Houses a motion platform's main circuit board between three motor blocks, 120° apart. Datum: the board's underside, on the machine's axis; y points to a block.
- Board: hexagon, 216 mm across flats. M3 fixings at (±50, 92), repeated for each block. Posts on it carry a flat lid 26.6 mm above the datum.
- Support: an M6 rubber mount at each block, 150 mm out, top at +10 mm.
- Plugs slide in level from each block at x −25 and +26, bottoms at the datum.
- Power leads, 9 mm thick, rise from below in pairs, 62 mm out toward each block. Two more bundles rise 92 mm out, opposite two of the blocks.
- Also inside: two radars that must see out, and a 58 × 58 × 25 mm router. Its sockets and a 66 × 17 mm row on the board face outward, opposite one block. The row stands on a tongue of the board that ends 115 mm out.
- Two panel sockets in the wall opposite the block on y, at x −11 and +9, centred 10 mm below the datum. Flanges 18 × 9 and 16 × 9 mm, bodies 2 mm smaller each way.
- Other units begin 54 mm below the datum.
- Live parts at 53 V; constant vibration.
- 100 a year.

Radio and radar must pass, so the case is plastic. At 100 a year a mould this large would not pay, while sintered nylon needs no tool and allows notches and pockets on every side. The PA12 is a flame-retardant grade, because of the live parts.

The case is a hexagon 240 mm across flats with 2 mm walls, which leaves about 10 mm round the board, and 3 mm at its tongue. The router doesn't fit under the board, so the floor drops into a well 59 mm square inside. The well's underside is 52 mm below the datum, just clear of the units beneath. Windows leave the router's and the board's sockets free. Two smaller openings take the panel sockets.

Five slots of 66 × 14 mm in the floor let the leads up. The plug notches, 22 mm wide, reach down to the board's underside, so plugs slide straight on.

Six bosses, wider at the foot, take M3 inserts. Three ears, 4 mm thick, rest on the rubber mounts. Each has two ribs into the wall, which stiffen it against vibration.

The part in build123d (millimetres):

```python
"""Central case. The brief's datum, the board's underside, lies at z = 271 here."""

import math
from build123d import *

THIRDS = (0, 120, 240)
SIDES = (1, -1)
CLEAR = {3: 3.4, 4: 4.5, 5: 5.5, 6: 6.6, 8: 9, 10: 11}
UP = (Align.CENTER, Align.CENTER, Align.MIN)
DOWN = (Align.CENTER, Align.CENTER, Align.MAX)


def polar(r, angle):
    return r * math.cos(math.radians(angle)), r * math.sin(math.radians(angle))


def turned(point, angle):
    c, s = polar(1, angle)
    return (point[0] * c - point[1] * s, point[0] * s + point[1] * c, *point[2:])


def both(points):
    """Points and their mirror images across x = 0."""
    return [(s * p[0], *p[1:]) for p in points for s in (SIDES if p[0] else (1,))]


def thrice(points):
    return [turned(p, a) for a in THIRDS for p in points]


SHELF_Z = 258
SHELF_T = 8
SHELF_TOP = SHELF_Z + SHELF_T
BOARD_T, SPACER_H = 1.6, 5
BOARD_Z = SHELF_TOP + SPACER_H
BOARD_TOP = BOARD_Z + BOARD_T
LINK_X = (-30, -20)
RIBBON_X = 26
CASE_Z = 250
CASE_AF = 240
CASE_T = 2
STANDOFF_L = 25
WELL_Z, WELL_W, WELL_WINDOW = 219, 63, (52, 18)  # the router's well, and the window for its sockets
BOBBIN_Y = 150
BOBBIN_H = 15
MAIN_HOLES = thrice(both([(50, 92)]))
SOCKETS = ((-11, 18, 9), (9, 16, 9))  # panel sockets in the wall at -y: place, and the flange's width and height
SOCKET_Z, LEAD_SLOT_Y = 261, -92
VALVE_TURN, PUMP_TURN, SUPPLY_TURN = THIRDS
LUG_Y = 62
LEAD_SLOT_W = 14
JACK_ROW_W = 66
JACK_ROW_H = 17
CASE_TOP, EAR_Z, EAR_T = BOARD_TOP + STANDOFF_L, SHELF_TOP + BOBBIN_H, 4
BOSS_D, INSERT_D, INSERT_HOLE = 8, 4, 8
LINK_NOTCH_W = 22  # the XT60 and ribbon plugs slide through the wall; the sills lie level with the board's underside
ROUTER_PORT_Z = WELL_Z + CASE_T + 12
LEAD_SLOTS = [*((a, LUG_Y) for a in THIRDS), (VALVE_TURN, LEAD_SLOT_Y), (SUPPLY_TURN, LEAD_SLOT_Y)]  # in the floor: frame, and place
LEAD_SLOT_L = 66


def flats(across_flats, radius):
    with BuildSketch() as outline:
        RegularPolygon(across_flats / 2, 6, major_radius=False)
        fillet(outline.vertices(), radius)
    return outline.sketch


t, wall, floor = CASE_T, CASE_AF / 2, CASE_Z + CASE_T
with BuildPart() as case:
    extrude(Pos(0, 0, CASE_Z) * flats(CASE_AF, 8), CASE_TOP - CASE_Z)
    with BuildSketch(Plane.XY.offset(WELL_Z)):
        RectangleRounded(WELL_W, WELL_W, t + 1.5, rotation=PUMP_TURN)
    extrude(amount=CASE_Z - WELL_Z)
    extrude(Pos(0, 0, floor) * flats(CASE_AF - 2 * t, 8 - t), CASE_TOP - floor, mode=Mode.SUBTRACT)
    with BuildSketch(Plane.XY.offset(WELL_Z + t)):
        RectangleRounded(WELL_W - 2 * t, WELL_W - 2 * t, 1.5, rotation=PUMP_TURN)
    extrude(amount=CASE_Z - WELL_Z, mode=Mode.SUBTRACT)
    with Locations((0, 0, BOARD_Z)), Locations(*MAIN_HOLES):
        Cone(BOSS_D / 2 + 2, BOSS_D / 2, BOARD_Z - floor, align=DOWN)
        Cylinder(INSERT_D / 2, INSERT_HOLE, align=DOWN, mode=Mode.SUBTRACT)
    for a in THIRDS:
        with Locations(Pos(0, 0, EAR_Z) * Rot(0, 0, a)):
            with Locations((0, wall - 1)):
                Box(26, BOBBIN_Y + 13 - wall, EAR_T, align=(Align.CENTER, Align.MIN, Align.MIN))
            with Locations(*both([(11.5, wall + 9)])):
                Box(3, 20, EAR_T + 10, align=UP)
            with Locations((0, wall - 1.5, CASE_Z - EAR_Z)):
                Box(26, 3, CASE_TOP - CASE_Z, align=UP)
            with Locations((sum(LINK_X) / 2, wall, BOARD_Z - EAR_Z), (RIBBON_X, wall, BOARD_Z - EAR_Z)):
                Box(LINK_NOTCH_W, 4 * t, CASE_TOP - BOARD_Z, align=UP, mode=Mode.SUBTRACT)
            with Locations((0, BOBBIN_Y)):
                Cylinder(CLEAR[6] / 2, EAR_T, align=UP, mode=Mode.SUBTRACT)
    with BuildSketch(Plane.XY.offset(CASE_Z)):
        with Locations(*[Rot(0, 0, a) * Pos(0, y) for a, y in LEAD_SLOTS]):
            SlotOverall(LEAD_SLOT_L, LEAD_SLOT_W)
    extrude(amount=t, mode=Mode.SUBTRACT)
    for x, width, height in SOCKETS:
        with Locations((x, -wall, SOCKET_Z)):
            Box(width - 1.6, 4 * t, height - 1.6, mode=Mode.SUBTRACT)
    with Locations(Rot(0, 0, PUMP_TURN)):
        with Locations((0, -wall, BOARD_Z)):
            Box(JACK_ROW_W, 4 * t, JACK_ROW_H, align=UP, mode=Mode.SUBTRACT)
        with Locations((0, -WELL_W / 2, ROUTER_PORT_Z)):
            Box(WELL_WINDOW[0], 4 * t, WELL_WINDOW[1], mode=Mode.SUBTRACT)

result = case.part
```
